Close the rear of a robot's joint drive, 116 mm across, over its electronics. Each robot has six such drives, so we need 600 covers a year.

Measure backward from the end shield's rear face. The driver board, 96 across, lies in a 96.2 mm recess of the shield with its rear face 1 mm inside that face; nothing else holds it down. Three M3 × 16 screws on a 108 mm circle run through cover and shield into the housing, and the shield takes 7 mm of their length.

Two sockets on the board open outward on opposite sides, square to one of the screws, with their mouths 46.5 mm from the axis. Their plugs are 12 wide, 6 high and 9 deep, and must go in with the cover on.

A turning encoder hub, 21 across, ends 3.3 mm behind the face. Leads pass through the centre in a rubber guide for an 18 mm hole. Two drives stand back to back, their shields' rear faces 23 mm apart, with a 9 mm wide lead clamp midway between them, so stay under 7 mm.

The cover has two jobs: to shut the drive and to clamp the board. A thin spigot, 96 mm outside and 0.5 mm high, enters the shield's recess and ends 0.5 mm short of the board's rim, over its ledge. Two arcs of 1 mm silicone foam are stuck on its end and fill that gap; they stop at the notches, to let the plugs pass.

A bare spigot of 1 mm, just as high as the board lies deep, would not clamp it, as a 1.6 mm board varies by 0.16 mm either way. A thin one would lie loose, and a thick one would hold the flange off the shield. Squeezed to between 0.34 and 0.66 mm, the foam presses every board onto its ledge, and no screws are needed in the board. So short a spigot does not centre the cover, as the recess has a 0.4 mm chamfer at its mouth. The three screws do so instead: their 3.4 mm holes let the cover shift by 0.2 mm, and the rubber guide keeps the leads 0.4 mm clear of the turning tube ahead of it.

Behind the spigot is a flange of 116 × 2.5 mm. With the shield's 7 mm it leaves 6.5 mm of each M3 × 16 screw for the housing. The middle rises to 6.5 mm behind the face, which leaves 0.5 mm to the lead clamp. Its floor is 1.5 mm thick and clears the turning hub by 1.7 mm.

Two notches, 13 mm wide, run from the rim in to a radius of 36 mm, so the plugs slide in sideways and the cover stays on. The 18 mm centre hole takes the rubber guide.

Nearly all of it is round, so it is turned from 7075-T6 bar, then notched and drilled on the mill and anodised. The foam goes on last.

The model, in build123d:

```python
"""Large rear cover.

z = 0 is the drive's output face. The end shield's rear face lies at z = -61.5, and backward is -z.
"""

import math
from collections import namedtuple
from dataclasses import dataclass
from build123d import *

LEAD_IN = 0.4
CLEAR = {2: 2.4, 2.5: 2.9, 3: 3.4, 4: 4.5, 5: 5.5, 6: 6.6, 8: 9, 2.9: 3.4}  # ISO 273 medium
COUNTERBORE = {2: 4.4, 2.5: 5.2, 3: 6.2, 4: 7.8, 5: 9.5, 2.9: 6.2}
BEARINGS = {"6002": (15, 20.4, 32, 9), "6202": (15, 21.5, 35, 11), "6704": (20, 22.6, 27, 4), "6800": (10, 12.9, 19, 5),
            "6804": (20, 23.7, 32, 7)}  # bore, inner ring, outside, width; all have two rubber seals
X, Y, Z = Vector(1, 0, 0), Vector(0, 1, 0), Vector(0, 0, 1)
CUT = Mode.SUBTRACT
LOW = (Align.CENTER, Align.CENTER, Align.MIN)
Bolts = namedtuple("Bolts", "size length grip spots")  # spots: under each head, z toward the head


def polar(radius, angle):
    return radius * math.cos(math.radians(angle)), radius * math.sin(math.radians(angle))


def on_circle(diameter, count, z=0, start=None):
    """Evenly spaced places; without a start they straddle the x axis."""
    start = 180 / count if start is None else start
    return [Pos(*polar(diameter / 2, start + 360 * k / count), z) for k in range(count)]


def turned(profile, at=Location(), mode=Mode.ADD):
    """Revolves (radius, z) corners about z; a third number is that corner's chamfer."""
    corners = []
    for k, (r, z, *edge) in enumerate(profile):
        here = Vector(r, z)
        near = [Vector(*p[:2]) for p in (profile[k - 1], profile[(k + 1) % len(profile)])]
        corners += [here + (p - here).normalized() * edge[0] for p in near] if edge else [here]
    section = Face(Wire.make_polygon([(c.X, 0, c.Y) for c in corners]))
    with Locations(*(at if isinstance(at, list) else [at])):
        add(Solid.revolve(section, 360, Axis.Z), mode=mode)


def rod(diameter, z0, z1, at=Location(), mode=Mode.ADD):
    with Locations(*[spot * Pos(0, 0, min(z0, z1)) for spot in (at if isinstance(at, list) else [at])]):
        Cylinder(diameter / 2, abs(z1 - z0), align=LOW, mode=mode)


def bore(diameter, z0, z1, at=Location()):
    rod(diameter, z0, z1, at, CUT)


def outline(*corners):
    """A flat face through (u, v) corners; a third number rounds that corner."""
    with BuildSketch(mode=Mode.PRIVATE) as sketch:
        add(Face(Wire.make_polygon([c[:2] for c in corners])))
        for u, v, *radius in corners:
            if radius and radius[0]:
                fillet(sketch.vertices().sort_by_distance((u, v, 0))[0], radius[0])
    return sketch.sketch_local.face()


def oblong(u0, u1, v0, v1, radius=0):
    return outline((u0, v0, radius), (u1, v0, radius), (u1, v1, radius), (u0, v1, radius))


def laid(face, axis, height):
    """A face set square to "x" (drawn in y, z), "y" (drawn in x, z) or "z" (drawn in x, y)."""
    plane, way = {"x": (Plane.YZ, X), "y": (Plane.XZ, Y), "z": (Plane.XY, Z)}[axis]
    return Pos(way * height) * plane.location * face


def slab(face, axis, start, end, mode=Mode.ADD, at=Location()):
    """Extrudes a face along an axis."""
    extrude(at * laid(face, axis, start), end - start, dir=(at * Pos({"x": X, "y": Y, "z": Z}[axis])).position - at.position, mode=mode)


def block(x0, x1, y0, y1, z0, z1, radius=0, mode=Mode.ADD, at=Location()):
    slab(oblong(x0, x1, y0, y1, radius), "z", z0, z1, mode, at)


def clearance(screws, sunk=0):
    """Clearance holes, counterbored over the length sunk."""
    bore(CLEAR[screws.size], -screws.grip - 0.5, 0.5, screws.spots)
    if sunk:
        bore(COUNTERBORE[screws.size], 0, sunk, screws.spots)


@dataclass(frozen=True)
class Drive:
    name: str
    outside: float
    nose: float
    shoulder: float  # below the output face
    plate: float  # of the link that carries it
    mount: tuple  # thread, length, circle, count
    output: tuple  # thread, circle, count, engagement
    pin: float  # two drive pins on the output circle
    pilot: float
    length: float
    roller: tuple = ()  # crossed-roller bearing: bore, outside, width
    gears: tuple = ()  # planetary: module, teeth of the sun and of a planet's rear and front step, planets, width of a step
    step: float = 0  # seat of the ring gear's flange, below the output face
    ring_screw: tuple = ()  # thread, length, circle, grip, count
    seal: tuple = ()  # shaft, outside, width
    stator: tuple = ()  # outside, bore, length
    magnets: float = 0  # depth of the rotor ring
    balls: tuple = ()  # the rotor's front and rear bearing
    tube: tuple = ()  # outside, bore
    board: float = 0
    cover_screw: tuple = ()  # thread, length, circle
    clamp_screw: tuple = ()  # thread, and the angles on the output circle
    encoder: tuple = ()  # outside of its two magnet discs, and the circle that their chips lie on
    leads: tuple = ()  # a phase lead over its insulation, and the circle on which the leads leave the winding
    grooves: tuple = ()  # rows of cooling grooves: the first one's upper flank, count, pitch, depth
    relief: tuple = ()  # pockets between the housing's mounting screws: width, depth, and degrees of arc
    rim_relief: float = 0  # width of the pockets between the cover's screws

    @property
    def teeth(self):
        """Sun, fixed ring and output ring. The sun and the fixed ring mesh with the planets' rear step, the output ring with their front step."""
        _, sun, rear, front, _, _ = self.gears
        return sun, sun + 2 * rear, sun + rear + front

    @property
    def carrier_ratio(self):
        """Turns of the motor for one of the planet carrier."""
        sun, fixed, _ = self.teeth
        return 1 + fixed / sun

    @property
    def ratio(self):
        if not self.gears:
            return -WAVE_RATIO
        (_, _, rear, front, _, _), (_, fixed, output) = self.gears, self.teeth
        return self.carrier_ratio / (1 - fixed * front / (output * rear))

    @property
    def roller_end(self):
        return -LIP_END - self.roller[2]

    @property
    def hub_face(self):
        """Of the reducer's output, whose spigot enters the roller bearing."""
        return self.roller_end + HUB_SPIGOT

    @property
    def ball_end(self):
        return self.hub_face - BEARINGS[self.balls[0]][3]

    @property
    def rows(self):
        """Front and rear face of the planets' front step, and of their rear step."""
        start, wide = self.ball_end - 2, self.gears[5]
        return (start, start - wide), (start - wide - 0.5, start - 2 * wide - 0.5)

    @property
    def ring_face(self):
        return self.rows[1][0] + 0.2 if self.gears else REGISTER - self.step

    @property
    def partition(self):
        """The seal plate's front face."""
        return self.rows[1][1] - 2 if self.gears else -self.step - self.ring_screw[3]

    @property
    def seal_end(self):
        return self.partition - PARTITION - (2.2 if self.gears else 0)

    @property
    def stator_face(self):
        return -self.step - self.ring_screw[3] - self.ring_screw[0] - WINDING_GAP

    @property
    def rear(self):
        return COVER_DEPTH + SHIELD_DEPTH - self.length

    @property
    def seat(self):
        """From the output face to the near face of the carrying plate."""
        return self.shoulder - self.plate


LIP_END = 3
HUB_SPIGOT = 1.5
PARTITION = 1.2
SHIELD_DEPTH = 7
COVER_DEPTH = 6.5
COVER_FLANGE = 2.5
WINDING_GAP = 1
PLUG_WIDE = 12
PLUG_DEEP = 9
NOTCH = PLUG_WIDE + 1
WAVE_RATIO = 100
REGISTER = 2.5
LARGE = Drive("Large", 116, 84, 12, 7, (4, 14, 104, 6), (5, 46, 6, 8), 6, 24, 68,
              roller=(60, 76, 8), gears=(0.8, 35, 25, 20, 5, 6.5), step=26, ring_screw=(4, 10, 88, 3, 6), seal=(25, 32, 4), stator=(100, 78, 18), magnets=4,
              balls=("6704", "6804"), tube=(17, 14), board=96, cover_screw=(3, 16, 108), clamp_screw=(4, (60, 120, 240, 300)), encoder=(34.5, 27),
              leads=(3.4, 85), grooves=((-24, 5, 4.5, 6),), relief=(8.5, 10, 41), rim_relief=5)


def rear_bolts(z, size, length, circle, grip, count=3):
    return Bolts(size, length, grip, [spot * Rot(180, 0, 0) for spot in on_circle(circle, count, z - grip, 0)])


def cover_bolts(drive):
    return rear_bolts(drive.rear, *drive.cover_screw, SHIELD_DEPTH + COVER_FLANGE)


def socket_reach(drive):
    """The mouths of the two daisy-chain sockets lie this far out along +y and -y."""
    return drive.board / 2 - 1.5 if drive.board else drive.outside / 2 - 9


def socket_notches(drive, inside, z0, z1, radius):
    for turn in 0, 180:
        block(-NOTCH / 2, NOTCH / 2, inside, drive.outside / 2 + 4, z0, z1, radius, CUT, Rot(0, 0, turn))


drive = LARGE

outside, board, start, end = drive.outside / 2, drive.board / 2, drive.rear - SHIELD_DEPTH, -drive.length
way = drive.tube[0] / 2 + 0.5
with BuildPart() as cover:
    # The spigot ends 0.5 short of the board; 1 mm foam on its end, left out at the notches, presses the board onto its ledge
    turned([(way, end + 1.5), (board - 1.4, end + 1.5), (board - 1.4, start + 0.5), (board, start + 0.5, 0.3), (board, start),
            (outside, start, LEAD_IN), (outside, start - COVER_FLANGE, LEAD_IN), (board + 1, start - COVER_FLANGE),
            (board + 1, end, 1), (way, end)])
    clearance(cover_bolts(drive))
    socket_notches(drive, socket_reach(drive) - PLUG_DEEP - 1.5, end, start + 1, 2.5)  # the plugs go straight in from the rim

result = cover.part
```
